Design the wheel body that joins a crawler's tyre to its driven axle. Measure along the axle from the axle flange's outer face, outward positive.

The flange is 35 mm across, with a 20.5 mm pilot standing 4 mm out of it and five M3 threads on a 30 mm circle. Inboard, a fixed bearing housing reaches into the wheel: 30 mm across from −4.5 to −22.5, then 46 mm. Its screw heads stand 1.4 mm out of the step, within the 46 mm.

The tyre's beads have a 66 mm bore, lie between −55 and −14 and are cemented to the wheel. A separate ring, 77 mm outside, 62 mm bore and 2.5 mm thick, is cemented on at −14 to hold the outer bead; the inner one is yours to hold.

The wheel takes 42 N from the floor at −34.5 and 4.5 N m of torque at peak, in dirty water. There is no money for a mould. 300 a year.

The flange lies 14 mm outboard of the tyre's beads, with a bearing housing in between. So the rim is a drum under the tyre and a cone that runs out over the housing to a flat hub. The cone's wall is 2.6 to 2.9 mm thick and clears the housing's step by almost 2 mm.

Without a mould, 300 a year are printed, in solid ASA. The hub's outer face lies on the bed, so that the seat on the flange comes out on top.

The drum is 66 mm across. At its inner end a 77 mm flange, 2.5 mm thick, holds one bead. At the outer end a 2 mm lip centres the cemented ring.

Plastic creeps under screw heads. The five holes are therefore drilled to 4.4 mm for pressed-in steel sleeves, 4.5 mm across and as long as the 3 mm hub is thick, which take the clamp. If the joint slips, each sleeve bears with 4.5 N m / 15 mm / 5 = 60 N on 13.5 mm², or 4.4 MPa, which ASA stands.

The model, in FreeCAD:

```python
"""Rim. z runs outward along the axle; the axle flange's outer face, the brief's zero, lies at z = 147.5."""

import math

import FreeCAD as App
import Part
from FreeCAD import Vector


def circle_of(diameter, count, z, start=0):
    """Places on a bolt circle."""
    angles = [math.radians(start + 360 * k / count) for k in range(count)]
    return [Vector(diameter / 2 * math.cos(a), diameter / 2 * math.sin(a), z) for a in angles]


HUB_FLANGE_D = 35
HUB_SEAT = 147.5
HUB_FACE = 150.5
HUB_CAP_D = 20.5
HUB_PCD = 30
LIMITER_HOLE_D = 4.4
RIM_SCREWS = circle_of(HUB_PCD, 5, HUB_FACE)
TYRE_MID = 113
BEAD_R, BEAD_W = 33, 41
BEAD_RING_R, BEAD_RING_T, RIM_LIP_R, RIM_BORE_R, HUB_FACE_R = 38.5, 2.5, 31, 29.5, 20
CONE_ROOT, CONE_WALL, RIM_LIP_H = 119, 2.7, 2


def drill(shape, places, diameter, depth):
    return shape.cut([Part.makeCylinder(diameter / 2, depth, p, Vector(0, 0, -1)) for p in places])


def turned(points):
    """Revolves an outline of (radius, z) about z."""
    corners = [Vector(r, 0, z) for r, z in points]
    face = Part.Face(Part.makePolygon(corners + corners[:1]))
    return face.revolve(Vector(0, 0, 0), Vector(0, 0, 1), 360)


inner, outer = TYRE_MID - BEAD_W / 2, TYRE_MID + BEAD_W / 2
seat, lip, pilot = HUB_FLANGE_D / 2 + 0.4, RIM_LIP_R - 0.15, HUB_CAP_D / 2 + 0.15
rim = turned([(pilot, HUB_FACE), (HUB_FACE_R, HUB_FACE), (RIM_BORE_R - 1.2, CONE_ROOT + 4), (RIM_BORE_R, CONE_ROOT + 4), (RIM_BORE_R, outer + RIM_LIP_H), (lip, outer + RIM_LIP_H), (lip, outer),
              (BEAD_R, outer), (BEAD_R, inner), (BEAD_RING_R, inner), (BEAD_RING_R, inner - BEAD_RING_T), (RIM_BORE_R + 0.5, inner - BEAD_RING_T),
              (RIM_BORE_R + 0.5, CONE_ROOT - 11), (RIM_BORE_R - CONE_WALL, CONE_ROOT), (seat, HUB_SEAT), (pilot + 0.5, HUB_SEAT), (pilot, HUB_SEAT + 0.5)])
rim = drill(rim, RIM_SCREWS, LIMITER_HOLE_D, HUB_FACE - HUB_SEAT)

result = rim
Part.show(result)
```
